This link joins the shoulder and elbow housings of a small robot arm. Each housing ends in a round spigot Ø81.92, 20 mm long, behind a shoulder Ø88. The two shoulders face each other 170 mm apart, and the outside should run flush with them.

The shoulder end is never opened. The elbow end must come apart for service: its spigot has twelve radial M3 threads at mid-length, every 30° from 0°. A rubber band will cover the last 19 mm there. Each spigot also has a Ø3 pin hole at mid-length to set the angle, at 105° at the shoulder and −105° at the elbow. A cable harness runs inside.

In a hard stop the link is bent or twisted with up to 113 N m. Customers see it, and the arm is white. We build 500 a year.

Drawn 6061 tube, Ø88 with a 3.5 mm wall, already has the outside that is wanted. It needs only cutting to 170 mm, boring at both ends, drilling and paint.

Each end is bored to Ø82 for 21 mm, which leaves 0.04 mm a side for adhesive and 1 mm beyond the spigot. The wall there is 3 mm. In bending, 113 N m over a section modulus of 16,500 mm³ gives 7 MPa, and about 10 MPa through the ring of twelve screws. The size is set by the neighbours and the countersinks, not by strength.

The shoulder end is bonded. Its peak shear is 113,000 / (π × 41² × 20) = 1.1 MPa. The elbow end has twelve countersunk holes, 10 mm from the edge, so the heads lie flat under the band. One reamed pin hole at each end sets the angle.

CAD program (CadQuery, mm):

```python
"""Upper arm tube."""

import math
import cadquery as cq

UPPER_ARM = 280
EDGE = 0.3
LEAD_IN = 0.6
CLEARANCE = 3.4
COUNTERSINK = 7.3
DOWEL = 3
SPIGOT_LENGTH = 20
PIN_ANGLE = 105

radius, branch_x, tube_wall = 45, 55, 3
branch = radius - 1
spigot = branch - tube_wall
length = UPPER_ARM - 2 * branch_x

HOLE_DEPTH = 5
ABOVE = 0.1  # the holes begin this far outside the tube


def mouth(angle, z):
    """Where a hole begins, with z pointing out of it."""
    x, y = math.cos(math.radians(angle)), math.sin(math.radians(angle))
    r = branch + ABOVE
    return cq.Workplane(cq.Plane(origin=(r * x, r * y, z), xDir=(0, 0, 1), normal=(x, y, 0)))


# Drawn tube, bored at both ends for the spigots
drawn, seat = spigot - 0.5, SPIGOT_LENGTH + 1
tube = (
    cq.Workplane("XZ")
    .polyline([
        (spigot, LEAD_IN),
        (spigot + LEAD_IN, 0),
        (branch - EDGE, 0),
        (branch, EDGE),
        (branch, length - EDGE),
        (branch - EDGE, length),
        (spigot + LEAD_IN, length),
        (spigot, length - LEAD_IN),
        (spigot, length - seat),
        (drawn, length - seat),
        (drawn, seat),
        (spigot, seat),
    ])
    .close()
    .revolve(360, (0, 0, 0), (0, 1, 0))
)

# Pins, painted over, clock the tube on its spigots; the upper arm's screws lie under the grey band
far = length - SPIGOT_LENGTH / 2
for angle, z in ((PIN_ANGLE, SPIGOT_LENGTH / 2), (-PIN_ANGLE, far)):
    tube = tube.copyWorkplane(mouth(angle, z)).pushPoints([(0, 0)]).hole(DOWEL, HOLE_DEPTH + ABOVE)

for k in range(12):
    tube = (
        tube.copyWorkplane(mouth(360 * k / 12, far))
        .pushPoints([(0, 0)])
        .cskHole(CLEARANCE, COUNTERSINK + 2 * ABOVE, 90, HOLE_DEPTH + ABOVE)
    )

result = tube
```
